An upright idler shaft in a robot's belt drive needs its top bearing held. The bottom one sits in a housing with an upright beside the pulleys, and your part reaches from that upright to the shaft.

Origin on the shaft axis, z = 0 at the bearing's lower face. The bearing is a 608: 22 outside, 7 high; its outer ring must float about 0.2 endwise. The upright is 17.92 x 12.92 with 3 mm corners, long side along x, centred at (−43, −10.5). Its top is at z 2, with two M4 threads 4.5 either side of its centre along x.

Belt pull on the bearing is 230 N toward 12° from +x. Pulley flanges turn 1.5 below z = 0, and a motor plate passes at z 14, screw heads included. It comes off whenever the belts are changed, and the bearing must not be forced sideways when it goes back. One per robot, 600 robots a year.

The load is small but the bearing's position matters, so I mill a 9 mm plate from 6061, with the bearing seat and the upright's pocket cut in one set-up.

The line of pull through the shaft passes only 1.3 mm from the upright's middle. The plate is therefore lightly loaded: in its 17 x 9 mm neck 230 N gives 1.5 MPa of tension and about 3 MPa of bending. It widens to a 14 mm radius round the bearing.

The pocket is 18 x 13 mm and 2 mm deep, so it has 0.08 mm of play on the upright. With the belts slack the plate settles on the bearing, and then two M4 screws in 4.5 mm holes clamp it where it lies. A tight pocket would push the bearing off its axis.

The seat is 22 mm and 7.2 mm deep, which gives the ring its 0.2 mm of float under a 19.5 mm shoulder. With 4 mm screw heads the top is at z 13, 1 mm under the motor plate.

The part in CadQuery (millimetres):

```python
"""Idler bridge. The shaft's axis is at x = y = 0; z = 270 here is the brief's z = 0, the bearing's lower face."""

import cadquery as cq

CLEAR = {3: 3.4, 4: 4.5, 5: 5.5}

LEAD_IN = 0.5

BEARING_D = 22
BEARING_W = 7
BEARING_SHOULDER = 19.5
BEARING_FLOAT = 0.2
UPPER_BEARING_Z = 270
UPRIGHT_Z = 272
BRIDGE_TOP = 279
UPRIGHT, UPRIGHT_L, UPRIGHT_W, UPRIGHT_R = (-43, -10.5), 18, 13, 3
BRIDGE = [(-54.5, -18.5, 4), (14.5, -18.5, 14), (14.5, 14.5, 14), (-6, 14.5, 14), (-22, -1.5, 10), (-54.5, -1.5, 4)]
BRIDGE_SCREWS = [(UPRIGHT[0] + x, UPRIGHT[1]) for x in (4.5, -4.5)]

BRIDGE_SEAT_Z = UPPER_BEARING_Z + BEARING_W + BEARING_FLOAT


def rounded_prism(corners, z0, z1):
    """An upright prism from corners (x, y, radius), listed anticlockwise."""
    prism = cq.Workplane("XY", origin=(0, 0, z0)).polyline([c[:2] for c in corners]).close().extrude(z1 - z0)
    for x, y, r in corners:
        prism = prism.edges("|Z").edges(cq.selectors.NearestToPointSelector((x, y, (z0 + z1) / 2))).fillet(r)
    return prism


upright = (
    cq.Workplane("XY", origin=(*UPRIGHT, UPPER_BEARING_Z))
    .rect(UPRIGHT_L, UPRIGHT_W)
    .extrude(UPRIGHT_Z - UPPER_BEARING_Z)
    .edges("|Z")
    .fillet(UPRIGHT_R)
)

# A bored seat with a lead-in at its mouth, and the shoulder's bore above it.
bearing_bore = (
    cq.Workplane("XZ")
    .polyline([
        (0, UPPER_BEARING_Z),
        (BEARING_D / 2 + LEAD_IN, UPPER_BEARING_Z),
        (BEARING_D / 2, UPPER_BEARING_Z + LEAD_IN),
        (BEARING_D / 2, BRIDGE_SEAT_Z),
        (BEARING_SHOULDER / 2, BRIDGE_SEAT_Z),
        (BEARING_SHOULDER / 2, BRIDGE_TOP),
        (0, BRIDGE_TOP),
    ])
    .close()
    .revolve(360, (0, 0), (0, 1))
)

screw_holes = (
    cq.Workplane("XY", origin=(0, 0, UPRIGHT_Z))
    .pushPoints(BRIDGE_SCREWS)
    .circle(CLEAR[4] / 2)
    .extrude(BRIDGE_TOP - UPRIGHT_Z)
)

result = (
    rounded_prism(BRIDGE, UPPER_BEARING_Z, BRIDGE_TOP)
    .cut(upright)
    .cut(bearing_bore)
    .cut(screw_holes)
)
```
